Four of these stand inside a steel ring and hold the two elastic cords that suspend a microphone cradle.

- Datum: the ring's axis and mid-height. Its bore is Ø86, its height 6 mm. At mid-height it has a Ø2.1 hole for each piece, countersunk outside, for a 2 mm rivet.
- Each cord is 3 mm thick. One turns 12.7 mm above mid-height, the other 12.7 mm below, both about 44 mm from the axis.
- From there the cords run inward and away from mid-height to the cradle, 45° round to each side.
- Allow 20 N of pull at each cord.
- Cords are stretched on by hand and must stay in place when the cradle swings. Edges must not cut their covering.
- The cradle reaches a radius of 34 mm and moves 5 mm. Only its two wire handles reach further, to 56 mm, midway between uprights.
- Yearly need: 80,000.

Both cords pull inward, so the piece bends about its fixing in the middle. With 20 N at 12.7 mm the moment is 254 N·mm. At the rivet hole a 7 × 1 mm strip keeps 4.9 mm of width, which gives 311 MPa. Soft steel could take a set, so the strip is C45, hardened to 45 HRC after stamping and bending.

Each end curls outward and back into a hook. Its inner radius of 1.6 mm fits the 3 mm cord, whose pull seats it deeper. The 5 mm tail slopes outward, so a stretched cord slips in from outside.

The strip narrows from 7 to 5 mm towards the hooks. Tips are rounded at 2 mm and edges tumbled to spare the covering. In the ring's hollow the flat strip bears on its two long edges, and one rivet draws it there.

The model, in CadQuery:

```python
"""Upright."""

from math import cos, radians, sin, sqrt
import cadquery as cq

RING_D = 96
RING_W = 5
RING_IN = RING_D / 2 - RING_W
STRIP_T = 1
RIVET_HOLE = 2.1
UPRIGHT_W = 7
UPRIGHT_WAIST = 5
UPRIGHT_END_W = 5
UPRIGHT_NECK = 11
UPRIGHT_TIP_R = 2
UPRIGHT_X = sqrt(RING_IN**2 - (UPRIGHT_W / 2) ** 2) - STRIP_T
HOOK_R = 2.1
UPRIGHT_PATH = [12.5, (-135, HOOK_R), 5]

leg, (turn, bend_r), tail = UPRIGHT_PATH
outer_r, inner_r = bend_r + STRIP_T / 2, bend_r - STRIP_T / 2


def on_bend(r, angle):
    """Point of the hook's bend at radius r, in the XZ plane."""
    return (UPRIGHT_X + outer_r + r * cos(radians(angle)), leg + r * sin(radians(angle)))


end, half = UPRIGHT_END_W / 2, UPRIGHT_W / 2

# Strip with its hook, rounded at the tip
hook = (
    cq.Workplane("XZ")
    .moveTo(UPRIGHT_X, 0)
    .lineTo(UPRIGHT_X, leg)
    .threePointArc(on_bend(outer_r, 180 + turn / 2), on_bend(outer_r, 180 + turn))
    .polarLine(tail, 90 + turn)
    .polarLine(STRIP_T, turn)
    .lineTo(*on_bend(inner_r, 180 + turn))
    .threePointArc(on_bend(inner_r, 180 + turn / 2), on_bend(inner_r, 180))
    .lineTo(UPRIGHT_X + STRIP_T, 0)
    .close()
    .extrude(end, both=True)
    .faces(">X")
    .edges("not |Y")
    .fillet(UPRIGHT_TIP_R)
)

# Wider middle, tapering to the neck
waist = (
    cq.Workplane("YZ", origin=(UPRIGHT_X, 0, 0))
    .polyline([(-half, 0), (half, 0), (half, UPRIGHT_WAIST), (end, UPRIGHT_NECK), (-end, UPRIGHT_NECK), (-half, UPRIGHT_WAIST)])
    .close()
    .extrude(STRIP_T)
)

rivet_hole = cq.Workplane("YZ", origin=(UPRIGHT_X, 0, 0)).circle(RIVET_HOLE / 2).extrude(STRIP_T)

result = hook.union(waist).mirror("XY", union=True).cut(rivet_hole)
```
